Design the ring that closes the rear of a servo motor's stator housing and carries the rear bearing shield, 5,000 a year. Take its front joint face as datum; the shield's face lies 29 mm behind it. The housing enters with an 89.95 mm spigot and the shield with an 83.95 mm one, each 6 mm long with an O-ring. Four M4 tie screws come from the front on a 108 mm circle, on the diagonals, reach 8.5 mm in, and pull with 5 kN each when the motor is warm. Four M4 shield screws reach 11 mm in from the rear, at x ±38.5, y ±26.5 mm. Winding ends inside reach 39.7 mm from the axis. Pins of 3 mm clock the joints, at x 26.5, y -42.4 in front and x -19.65, y -42.14 behind. Outside it continues a 96 mm square with 11 mm bevels.

This ring is the nut for the whole stator clamp, so its threads come first. With 8.5 mm of engagement the warm 5 kN shears the aluminium at about 5,000 / (0.75 × π × 4 × 8.5) = 62 MPa, which cast A356 takes without inserts. The threads are 10 mm deep, so the screws don't bottom. The shield's threads are 12.5 mm deep for the same reason.

A gravity die suits a thick ring with blind holes and no undercuts. The outside has 0.9° of draft and the joint faces 1.2 mm of stock.

The 84 mm shield seat is bored right through and clears the winding by 2.3 mm. The 90 mm seat for the housing is 6.5 mm deep. One chucking bores both, which keeps the rear bearing in line with the stator. Two 2.98 mm holes, 5.5 mm deep, hold the pins tight.

The model, in CadQuery:

```python
"""Rear end ring."""

from math import cos, radians, sin, tan
import cadquery as cq

FRAME, BEVEL = 96, 11
REAR_RING_L = 29
SEAM = 0.4  # chamfer at each joint
DRAFT_OUT = 0.9
LEAD = 0.5  # lead-in chamfer
SHIELD_FIT_D = 84
HOUSING_FIT_D = 90
SEAT_L = 6.5
SEAT_LEAD = 1
DOWEL_TIGHT_D = 2.98
DOWEL_IN = 5
DOWEL_SEAT_L = DOWEL_IN + 0.5  # the reamed part ends 0.5 beyond where the dowel is to stop
THREADS = {2.5: (0.45, 2.05, 2.9), 3: (0.5, 2.5, 3.4), 4: (0.7, 3.3, 4.5), 5: (0.8, 4.2, 5.5), 6: (1, 5, 6.6)}
DRILL_POINT, TAP_RUNOUT = 140, 2.5  # carbide drills; pitches drilled beyond the thread
FLANGE_SCREW_CIRCLE = 93
FLANGE_SCREW_ANGLE = 25
TIE_CIRCLE = 108
TIE_TAP_L = 10
SHIELD_SCREW_AT = (38.5, 26.5)
SHIELD_TAP_L = 12.5


def polar(r, angle):
    return r * cos(radians(angle)), r * sin(radians(angle))


def circle_of(d, count, start):
    return [polar(d / 2, start + 360 * k / count) for k in range(count)]


def corners_of(x, y):
    return [(x, y), (-x, y), (-x, -y), (x, -y)]


def lean(depth, draft):
    return abs(depth) * tan(radians(draft))


TIE_SCREWS = circle_of(TIE_CIRCLE, 4, 45)
SHIELD_SCREWS = corners_of(*SHIELD_SCREW_AT)
SHIELD_DOWEL = polar(FLANGE_SCREW_CIRCLE / 2, -90 - FLANGE_SCREW_ANGLE)
HOUSING_DOWEL = polar(50, -58)


def outline_points(inset=0):
    """The body's square with its bevels, so far inside the full size."""
    a = FRAME / 2 - inset
    b = FRAME / 2 - BEVEL - inset * tan(radians(22.5))
    return [(a, -b), (a, b), (b, a), (-b, a), (-a, b), (-a, -b), (-b, -a), (b, -a)]


def outline(z, inset=0):
    return cq.Wire.makePolygon([cq.Vector(x, y, z) for x, y in outline_points(inset)], close=True)


def drafted_block(length):
    """The drafted block down from z = 0, with the seam's chamfer at both ends."""
    inset = lean(length, DRAFT_OUT)
    sections = [
        outline(0, SEAM),
        outline(-SEAM, lean(SEAM, DRAFT_OUT)),
        outline(-length + SEAM, inset),
        outline(-length, inset + SEAM),
    ]
    return cq.Workplane(obj=cq.Solid.makeLoft(sections, True))


def revolved(points):
    """A half section in the XZ plane, revolved about Z."""
    return cq.Workplane("XZ").polyline(points).close().revolve(360, (0, 0, 0), (0, 1, 0))


def drilled(d, depth):
    """A blind hole down from z = 0, with the drill's point."""
    return revolved([(0, 0), (d / 2, 0), (d / 2, -depth), (0, -depth - point_of(d))])


def point_of(d):
    return d / 2 / tan(radians(DRILL_POINT / 2))


def tap_drill_depth(thread, depth):
    return depth + TAP_RUNOUT * THREADS[thread][0]


def tapped(thread, depth):
    """A blind tapped hole down from z = 0: the thread at its major diameter, then the tap drill."""
    core, end = THREADS[thread][1] / 2, tap_drill_depth(thread, depth)
    return revolved([(0, 0), (thread / 2, 0), (thread / 2, -depth), (core, -depth), (core, -end), (0, -end - point_of(2 * core))])


def on_front(hole, z, points):
    """Holes that go into a face looking to the drive end."""
    return [hole.translate((x, y, z)) for x, y in points]


def on_rear(hole, z, points):
    return on_front(hole.rotate((0, 0, 0), (1, 0, 0), 180), z, points)


def seat(d, z, way, length=SEAT_L):
    """The bore that takes a spigot, from its mouth in the face z to its bottom; the O-ring enters over 26.6 degrees."""
    return [(d / 2 + LEAD, z), (d / 2, z + way * SEAT_LEAD), (d / 2, z + way * length)]


# The shield's seat runs right through to the housing's, so that one chucking bores both seats.
housing_seat = seat(HOUSING_FIT_D, 0, -1)
shield_seat = seat(SHIELD_FIT_D, -REAR_RING_L, 1, REAR_RING_L - SEAT_L)
bore = revolved([(0, 0), *housing_seat, *reversed(shield_seat), (0, -REAR_RING_L)])

ring = drafted_block(REAR_RING_L).cut(bore)

holes = [
    *on_front(tapped(4, TIE_TAP_L), 0, TIE_SCREWS),
    *on_rear(tapped(4, SHIELD_TAP_L), -REAR_RING_L, SHIELD_SCREWS),
    *on_front(drilled(DOWEL_TIGHT_D, DOWEL_SEAT_L), 0, [HOUSING_DOWEL]),
    *on_rear(drilled(DOWEL_TIGHT_D, DOWEL_SEAT_L), -REAR_RING_L, [SHIELD_DOWEL]),
]
for hole in holes:
    ring = ring.cut(hole)

result = ring
```
